- Covers the trough in which a robot's pan stop slides, and holds the sliding dog down.
- Datum: centre of the trough, on its rim; x across, y along. The rim is 100 × 282 mm and the opening 58 × 256 mm.
- The dog's body is 50 × 64 mm and ends 0.3 mm below the rim. Its nose, 28 mm wide and 32 mm long, stands up through this part. It travels ±38 mm, and 33 mm further in an overrun.
- The nose is pushed high up, so the dog tips. In an overrun one end of its body lifts with about 30 kN.
- The rim has M10 threads at x ±39, y ±22 and ±100. An 8 mm setting pin passes at (43, −45).
- Turning parts pass 20 mm above the rim.
- Greased, indoors; 100 a year.

The lifting force decides this part. A thin dust cover would bend when the dog tips, so I use 12 mm S235 plate, cut by laser, drilled and tumbled. With M10 button heads the stack is 17.5 mm high, inside the 20 mm available.

The outline is the trough's rim, 100 × 282 mm. The slot is 28.6 mm wide, 0.3 mm clear of the nose on each side. That keeps the overhang between slot and trough wall to about 15 mm, and the dog's shoulders bear on it. In an overrun the nose's end reaches 38 + 33 + 16 = 87 mm from the centre, so the slot runs to 90 mm each way.

Eight 11 mm holes take the screws, four of them close to the middle, where the dog normally works. A 9 mm hole lets the setting pin through.

The model, in build123d:

```python
"""Dog cover. The origin lies on the robot's pan axis, level with the rim; the trough's centre is at X = -223."""

import math
from collections import namedtuple
from build123d import *

Facing = namedtuple("Facing", "name way floor top outline")
Pocket = namedtuple("Pocket", "name way floor top outline cored", defaults=(0,))
Seat = namedtuple("Seat", "name way floor top outline cored", defaults=(0,))  # H7, with a lead-in
Drilled = namedtuple("Drilled", "name way top spots d depth")  # through
Tapped = namedtuple("Tapped", "name way top spots d depth through", defaults=(False,))


def polar(r, angle, u=0, v=0):
    return u + r * math.cos(math.radians(angle)), v + r * math.sin(math.radians(angle))


def grid(us, vs):
    return [(u, v) for u in us for v in vs]


def both(size):
    return -size, size


def sign(way):
    return -1 if way[0] == "-" else 1


def oblong(u0, u1, v0, v1, r):
    return [(u0 + r, v0 + r, r), (u1 - r, v0 + r, r), (u1 - r, v1 - r, r), (u0 + r, v1 - r, r)]


LEAD_IN = 0.5
PITCH = {2.5: 0.45, 3: 0.5, 4: 0.7, 5: 0.8, 6: 1, 8: 1.25, 10: 1.5, 12: 1.75, 16: 2, 24: 3, 30: 1.5, 32: 1.5}
CLEAR = {2.5: 2.9, 3: 3.4, 4: 4.5, 5: 5.5, 6: 6.6, 8: 9, 10: 11, 12: 13.5, 16: 18}
SWIVEL_ZERO = (-180, -45)
DOG_X = -223
DOG_LENGTH = 64
DOG_TRAVEL = 38
DOG_COVER_T = 12
CUP_LENGTH = 56
CUP_SEAT = 4
CUP_PAD_T = 5
TROUGH_HALF = DOG_TRAVEL + DOG_LENGTH / 2 - CUP_SEAT + CUP_LENGTH + CUP_PAD_T
TROUGH = oblong(DOG_X - 50, DOG_X + 50, *both(TROUGH_HALF + 14), 8)
DOG_SLOT, DOG_SCREWS = oblong(DOG_X - 14.3, DOG_X + 14.3, *both(90), 3), grid((DOG_X - 39, DOG_X + 39), (-100, -22, 22, 100))
SKETCH_PLANE = {"X": Plane.YZ, "Y": Plane.XZ, "Z": Plane.XY}
ON_FLOOR = (Align.CENTER, Align.CENTER, Align.MIN)
CUT = Mode.SUBTRACT


def point(way, level, u=0, v=0):
    return Vector({"X": (level, u, v), "Y": (u, level, v), "Z": (u, v, level)}[way[-1]])


def facing(way, level, u=0, v=0):
    """A place on a face, with Z out of the face and X along the face's first axis."""
    return Plane(point(way, level, u, v), x_dir=point(way, 0, 1, 0), z_dir=point(way, sign(way))).location


def tangents(outline):
    """For each side of an outline: where it leaves one corner, where it meets the next, and the angle of its normal."""
    sides = []
    for (u0, v0, r0), (u1, v1, r1) in zip(outline, outline[1:] + outline[:1]):
        normal = math.degrees(math.atan2(v1 - v0, u1 - u0) - math.acos((r0 - r1) / math.hypot(u1 - u0, v1 - v0)))
        sides.append((polar(r0, normal, u0, v0), polar(r1, normal, u1, v1), normal))
    return sides


def outline_sketch(axis, level, outline):
    plane = SKETCH_PLANE[axis[-1]]
    with BuildSketch(Plane(point(axis, level), plane.x_dir, plane.z_dir)) as sketch:
        if len(outline) == 1:
            with Locations(outline[0][:2]):
                Circle(outline[0][2])
        else:
            sides = tangents(outline)
            with BuildLine():
                for (u, v, r), before, after in zip(outline, sides[-1:] + sides, sides):
                    if r:
                        ThreePointArc(before[1], polar(r, before[2] + (after[2] - before[2]) % 360 / 2, u, v), after[0])
                    Line(after[0], after[1])
            make_face()
    return sketch.sketch


def prism(axis, start, end, outline, mode=Mode.ADD):
    extrude(outline_sketch(axis, min(start, end), outline), abs(end - start), dir=point(axis, 1), mode=mode)


def revolved(profile, axis="Z", centre=(0, 0), mode=Mode.ADD):
    """A round body from a profile of radius and level; a third number rounds that corner."""
    radial, along = point(axis, 0, 0.6, -0.8), point(axis, 1)
    with BuildSketch(Plane(point(axis, 0, *centre), radial, radial.cross(along))) as section:
        with BuildLine():
            Polyline([corner[:2] for corner in profile], close=True)
        make_face()
        for r, level, *rounding in profile:
            if rounding:
                fillet(section.vertices().sort_by_distance((r, level, 0))[0], rounding[0])
    revolve(section.sketch, Axis(point(axis, 0, *centre), along), mode=mode)


def tap_drill_depth(hole):
    return hole.depth + 2 * PITCH[hole.d]


def machine(cuts):
    """Cuts the listed faces, pockets, seats and holes."""
    for cut in cuts:
        if isinstance(cut, Seat):
            (u, v, r), mouth = cut.outline[0], cut.top - sign(cut.way) * LEAD_IN
            revolved([(0, cut.floor), (r, cut.floor), (r, mouth), (r + LEAD_IN, cut.top), (0, cut.top)], cut.way[-1], (u, v), CUT)
        elif isinstance(cut, (Facing, Pocket)):
            prism(cut.way, cut.floor, cut.top, cut.outline, CUT)
        else:
            with Locations([facing(cut.way, cut.top, *spot) * Rot(180, 0, 0) for spot in cut.spots]):
                Cylinder(cut.d / 2, cut.depth, align=ON_FLOOR, mode=CUT)
                if isinstance(cut, Tapped) and not cut.through:
                    Cylinder((cut.d - PITCH[cut.d]) / 2, tap_drill_depth(cut), align=ON_FLOOR, mode=CUT)


DOG_COVER_CUTS = [Drilled("screws", "+Z", DOG_COVER_T, DOG_SCREWS, CLEAR[10], DOG_COVER_T), Drilled("zero pin", "+Z", DOG_COVER_T, [SWIVEL_ZERO], CLEAR[8], DOG_COVER_T)]
outline = TROUGH
thickness = DOG_COVER_T
windows = [DOG_SLOT]
cuts = DOG_COVER_CUTS

with BuildPart() as piece:
    prism("Z", 0, thickness, outline)
    for window in windows:
        prism("Z", 0, thickness, window, CUT)
    machine(cuts)

result = piece.part
```
